In a walking robot kit that pupils screw together and look into, this horizontal deck ties the top of the body together. With x to the robot's left and y to the rear from the deck's centre, it rests on four M3 pillars at (±27, ±29) mm; above it stand four M3 posts for a circuit board at (27, -18.7), (27, 9.2), (-25.1, -23) and (-23.4, 23.9), and a 3 mm thick face whose two 10 mm tabs enter at x = ±13, y = -31.5, with an M3 screw midway; below it a cell holder hangs on M3 screws at (±9.7, 1) and weighs 107 g with its cells. Servo leads rise behind the deck from y = 45 mm and bend forward over it, other leads may need a way through at the sides, and the yearly need is 3,000, without dedicated tooling.

Everything here meets one flat plane, so a laser-cut plate does it with no tooling. Clear acrylic keeps the wiring in view.

The outline is an 89 mm circle cut flat at y = ±39. The rear flat leaves 6 mm before the rising leads, which gives them room to bend.

At 3 mm the deck is stiff enough for the cells: 1.05 N midway between pillars 54 mm apart gives 14 N mm, and over the 78 mm depth that is about 0.1 MPa.

All eleven round holes are 3.2 mm for M3. The closest pair, a post and a pillar at the robot's right rear, keeps 3 mm of sheet between holes. The face's slots are 10.3 x 3.3 mm, 0.3 mm larger than its tabs each way, and leave 5.8 mm to the front edge. Two side slots, 18 x 3.2 mm, are spare ways for leads.

CAD program (build123d, mm):

```python
"""Upper deck."""

from build123d import *

T = 3.0
SLOT_PLAY = 0.3
M3_HOLE = 3.2
DECK_D = 89.0
UPPER_FLATS = 78.0
STANDOFF_X = 27.0
STANDOFF_Y = 29.0
STANDOFFS = [(i * STANDOFF_X, j * STANDOFF_Y) for j in (-1, 1) for i in (1, -1)]
SIDE_SLOT_X, SIDE_SLOT_L, SIDE_SLOT_W = 31.0, 18.0, 3.2  # spare ways for leads
FACE_Y, FACE_TAB, FACE_TAB_X = -31.5, 10.0, 13.0
HOLDER_Y = 1.0
CELL_X = 9.7
POSTS = [(27.0, -18.7), (27.0, 9.2), (-25.1, -23.0), (-23.4, 23.9)]  # the right-hand pair stands clear of the standoffs' screws

with BuildPart() as deck:
    with BuildSketch():
        Circle(DECK_D / 2)
        Rectangle(DECK_D, UPPER_FLATS, mode=Mode.INTERSECT)
        with Locations((-FACE_TAB_X, FACE_Y), (FACE_TAB_X, FACE_Y)):
            Rectangle(FACE_TAB + SLOT_PLAY, T + SLOT_PLAY, mode=Mode.SUBTRACT)
        with Locations((-SIDE_SLOT_X, 0), (SIDE_SLOT_X, 0)):
            Rectangle(SIDE_SLOT_L, SIDE_SLOT_W, mode=Mode.SUBTRACT)
    extrude(amount=T)
    with Locations(*STANDOFFS, *POSTS, (0, FACE_Y), (-CELL_X, HOLDER_Y), (CELL_X, HOLDER_Y)):
        Hole(M3_HOLE / 2)

result = deck.part
```
